A toothed belt, 50 mm wide, runs with its smooth back round this roller at 5 m/s; it turns through 52.7° at a radius of 40 mm, presses with up to 4.4 kN, and has to be kept from wandering sideways. The roller turns on two 20 x 47 x 14 ball bearings of C4 play, 0.020 to 0.036 mm, on a fixed axle, with their inner faces 11 mm each side of the middle, in a space 56 wide and 42.25 in radius. The carriage accelerates at 60 m/s², the bearings reach 47 °C, and 400 rollers are needed a year.

At 60 m/s² rotating mass costs drive force, so the roller is aluminium, 6061-T6. It is turned from tube, which saves drilling out the middle.

The track is 51 wide between flanges 1.5 high, so the belt has 0.5 mm on each side. At 54 overall the roller clears both walls by 1 mm, and the flanges clear the space around them by 0.75 mm.

The outer rings turn under the load and must not creep in their seats. Aluminium grows more than steel: over 27 K a 47 mm seat opens by 47 x 27 x 0.000011 = 0.014 mm. The seats are therefore turned to 46.956 to 46.974, at least 0.015 mm tighter than the smallest ring. At mid-tolerance this squeezes about 0.017 mm out of the bearings' play. C4 bearings have that to give; normal ones, with 0.005 to 0.020 mm, could run without any.

A web 22 wide with a 41 mm bore separates the bearings. Each is pressed against it from its own side. Track, seats and web shoulders are cut in one chucking, so they run true to each other.

The model, in build123d:

```python
"""Idler."""

from build123d import *

LEAD_IN = 0.5
BELT_W = 50
IDLER_BEARING = (20, 28.6, 47, 14)  # 6204
IDLER_R = 40
IDLER_W, TRACK_W, FLANGE_H = 54, BELT_W + 1, 1.5  # their flanges guide the belt
IDLER_BORE = IDLER_BEARING[2] - 0.035
WEB_D, WEB_W = 41, 22  # the shoulder between them: one bearing is pressed against it from each side
BELOW = Plane((0, 0, 0), (1, 0, 0), (0, 0, -1))
DOWN = (Align.CENTER, Align.CENTER, Align.MAX)


def rims(part, d, *levels):
    """The round edges of diameter d about the z axis at those heights."""
    return [e for e in part.edges().filter_by(GeomType.CIRCLE)
            if abs(e.radius - d / 2) < 1e-3 and any((e.arc_center - Vector(0, 0, z)).length < 1e-3 for z in levels)]


with BuildPart() as idler:
    Cylinder(IDLER_R, IDLER_W)
    with Locations(Plane.XY.offset(IDLER_W / 2), BELOW.offset(IDLER_W / 2)):
        Cylinder(IDLER_R + FLANGE_H, (IDLER_W - TRACK_W) / 2, align=DOWN)
        CounterBoreHole(WEB_D / 2, IDLER_BORE / 2, (IDLER_W - WEB_W) / 2)
    chamfer(rims(idler, IDLER_BORE, -IDLER_W / 2, IDLER_W / 2), LEAD_IN)

result = idler.part
```
